The bow of a delivery robot has a lit signal window on its left, blue and flush with the curved 3 mm hull skin; ten are needed a year. The opening is cut square to an upright plane turned 33° outward from straight ahead, with corners, in mm across and up from its datum, at (-66, -21), (-20, -22), (24, -20), (55, -13), (64, -4), (43, 27), (0, 23) and (-47, 23), mostly rounded. Just above it the skin bends away into the foredeck, so there is little flat skin to rest on. A lamp board of 56 x 18 mm sits behind the window, its front face 24 mm behind the plane, with screw holes 23 mm to each side of the datum. The window sees rain and light knocks, and must be fitted from inside.

The window must pass blue light and match a doubly curved skin, in tens, so it is printed upright in translucent blue resin, with no mould.

The pane fills the opening with 0.3 mm of play and is flush outside. Behind the skin a flange takes the adhesive. It starts 3.15 mm deep, which leaves 0.15 mm for the glue, and ends at 5 mm, so it is 1.85 mm thick.

The flange is set 1.5 mm low: 1.5 mm wide above the opening and 4.5 mm below. An even 3 mm would run into the foredeck's bend and end in a thin edge.

Two posts of 6.4 mm reach back to the lamp board. Each has a 2.4 mm hole, 9 mm deep, for a tapping screw, so the board needs no bracket.

CAD program (CadQuery, mm):

```python
"""Left eye, drawn in its place on the robot.

The origin lies on the floor, midway between the four wheels; +x is the robot's left, -y its front, +z up. The window's datum is at EYE_AT.
"""

import math
import cadquery as cq

WALL = 3
HULL_RINGS = [
    (0, 1, 2, [(50, -190, 225), (125, -180, 225), (155, -165, 225), (168, -140, 225), (177, -100, 225), (180, -14, 225), (180, 8, 225), (180, 100, 225), (180, 213, 225), (180, 275, 225), (120, 275, 225)]),
    (26, 1, 0, [(50, -234, 300), (130, -226, 300), (166, -203, 300), (179, -165, 300), (186, -115, 300), (188, -14, 300), (188, 8, 300), (188, 100, 300), (188, 213, 300), (187, 282, 300), (120, 282, 300)]),
    (2, 1, 0.4, [(50, -250, 360), (135, -240, 360), (178, -214, 361), (190, -170, 363), (190, -115, 364), (190, -14, 367), (190, 8, 368), (190, 100, 371), (190, 213, 374), (190, 283, 377), (120, 283, 377)]),
    (2, 1.1, 0, [(50, -251, 369), (135, -241, 369), (179, -215, 370), (190, -170, 371), (190, -115, 372), (187, -14, 375), (186, 8, 376), (182, 100, 382), (178, 213, 393), (177, 272, 402), (115, 272, 402)]),
    (12, 1, 0, [(50, -253, 388), (136, -243, 388), (180, -216, 389), (190, -170, 392), (190, -115, 396), (190, -14, 406), (190, 8, 409), (190, 100, 420), (190, 213, 434), (190, 283, 442), (120, 283, 442)]),
    (5, 1, 0.4, [(50, -254, 408), (137, -245, 408), (181, -218, 410), (190, -170, 423), (190, -115, 432), (190, -14, 445), (190, 8, 448), (190, 100, 466), (190, 213, 486), (190, 283, 494), (120, 283, 494)]),
    (5, 0.8, 0.9, [(45, -229, 469), (116, -221, 469), (158, -205, 473), (173, -172, 482), (180, -130, 504), (184, -14, 456), (186, 8, 452), (186, 100, 470), (186, 213, 490), (186, 279, 498), (118, 279, 498)]),
    (3, 0.3, 1.1, [(45, -150, 474), (95, -150, 474), (128, -148, 476), (150, -138, 482), (168, -118, 499), (170, -14, 461), (171, 8, 463), (172, 100, 481), (173, 213, 497), (175, 270, 505), (112, 270, 505)]),
    (0, 0, 1.1, [(40, -110, 474), (80, -110, 474), (100, -105, 476), (115, -95, 480), (135, -80, 492), (150, -14, 461), (150, 8, 463), (150, 100, 481), (150, 200, 497), (150, 240, 505), (100, 240, 505)]),
    (0, 0, 1.1, [(30, -80, 455), (60, -80, 455), (80, -75, 455), (95, -65, 455), (110, -50, 455), (120, -14, 455), (120, 8, 455), (120, 100, 455), (120, 180, 455), (120, 210, 455), (80, 210, 455)]),
]
EYE_AT, EYE_TURN = (135, -224, 438), 33
EYE = [(-66, -21, 2), (-20, -22, 60), (24, -20, 60), (55, -13, 14), (64, -4, 7), (43, 27, 8), (0, 23, 0), (-47, 23, 3)]  # across, up, radius
EYE_FLANGE, EYE_FLANGE_DROP = 3, 1.5  # the flange is set low, so that it ends at full thickness under the foredeck's curve
LAMP_HOLES = 46
LAMP_DEPTH = 24


def sin(degrees):
    return math.sin(math.radians(degrees))


def cos(degrees):
    return math.cos(math.radians(degrees))


def outline(corners):
    """A flat face through corners (x, y, radius)."""
    points = [corner[:2] for corner in corners]
    sketch = cq.Sketch().polygon(points + points[:1])
    for x, y, radius in corners:
        if radius:
            sketch = sketch.reset().vertices(cq.NearestToPointSelector((x, y, 0))).fillet(radius)
    return sketch.reset()


def inset(points, distance):
    """A closed, anticlockwise polygon moved inward."""
    moved = []
    for before, point, after in zip(points[-1:] + points, points, points[1:] + points[:1]):
        a, b = (cq.Vector(p[1] - q[1], q[0] - p[0], 0).normalized() for p, q in ((before, point), (point, after)))
        shift = (a + b) * (distance / (1 + a.dot(b)))
        moved.append((point[0] + shift.x, point[1] + shift.y))
    return moved


def skin(net, blends):
    """A smooth solid over a control net of closed rings. The creases between its bands are blended; the first and last ring are flat."""
    net = [[cq.Vector(*point) for point in ring] for ring in net]
    bands, last, count = [], net[0], len(net[0])
    for below, ring, above, blend in zip(net, net[1:], net[2:], blends[1:]):
        start, end = ([p + (q - p) * min(blend / (q - p).Length, 0.42) for p, q in zip(ring, other)] for other in (below, above))
        bands += [[last, start], [start, ring, end]] if blend else [[last, ring]]
        last = end
    bands.append([last, net[-1]])

    def span(ring, k):
        return [(ring[k - 1] + ring[k]) * 0.5, ring[k], (ring[k] + ring[(k + 1) % count]) * 0.5]

    def patch(band, k):
        spans = [span(ring, k) for ring in band]
        if len(spans) == 2:
            return cq.Face.makeRuledSurface(*[cq.Edge.makeBezier(points) for points in spans])
        sections = []
        for step in range(9):
            t = step / 8
            points = [a * (1 - t) ** 2 + b * (2 * t * (1 - t)) + c * t**2 for a, b, c in zip(*spans)]
            sections.append(cq.Wire.assembleEdges([cq.Edge.makeBezier(points)]))
        return max(cq.Solid.makeLoft(sections).Faces(), key=lambda face: len(face.Edges()))

    patches = [patch(band, k) for band in bands for k in range(count)]
    caps = [
        cq.Face.makeFromWires(cq.Wire.assembleEdges([cq.Edge.makeBezier(span(ring, k)) for k in range(count)]))
        for ring in (net[0], net[-1])
    ]
    # sewn at a hundredth of the size, which widens the sewing tolerance to 0.0001 mm
    shell = cq.Shell.makeShell([face.scale(0.01) for face in patches + caps])
    return cq.Solid.makeSolid(shell.scale(100))


def hull_body(depth):
    """The hull's outer body, or the one that lies depth under its skin."""
    net = []
    for _, inward, downward, half in HULL_RINGS:
        ring = half + [(-x, y, z) for x, y, z in reversed(half)]
        net.append([(x, y, point[2] - downward * depth) for (x, y), point in zip(inset(ring, inward * depth), ring)])
    return cq.Workplane(obj=skin(net, [ring[0] for ring in HULL_RINGS]))


def eye_plane():
    return cq.Plane(EYE_AT, xDir=(cos(EYE_TURN), sin(EYE_TURN), 0), normal=(sin(EYE_TURN), -cos(EYE_TURN), 0))


def eye_prism(grown):
    corners = [(x, y, corner[2] and corner[2] + max(grown, 0)) for (x, y), corner in zip(inset(EYE, -grown), EYE)]
    return cq.Workplane(eye_plane()).workplane(offset=-42).placeSketch(outline(corners)).extrude(82)


def lamp_pins(radius, height):
    """Two round pins at the lamp board's holes."""
    return (
        cq.Workplane(eye_plane())
        .workplane(offset=-LAMP_DEPTH)
        .pushPoints([(side * LAMP_HOLES / 2, 0) for side in (-1, 1)])
        .circle(radius)
        .extrude(height)
    )


def make_left_eye():
    """A blue window, flush with the hull, with a flange that is bonded on from inside and two posts for its lamp board."""
    blank = eye_prism(EYE_FLANGE).translate((0, 0, -EYE_FLANGE_DROP)).intersect(hull_body(0)).cut(hull_body(WALL + 2))
    rebate = eye_prism(2 * EYE_FLANGE).cut(hull_body(WALL + 0.15)).cut(eye_prism(-0.3))
    posts = lamp_pins(3.2, 40).intersect(hull_body(2))
    return blank.cut(rebate).union(posts).cut(lamp_pins(1.2, 9))


result = make_left_eye()
```
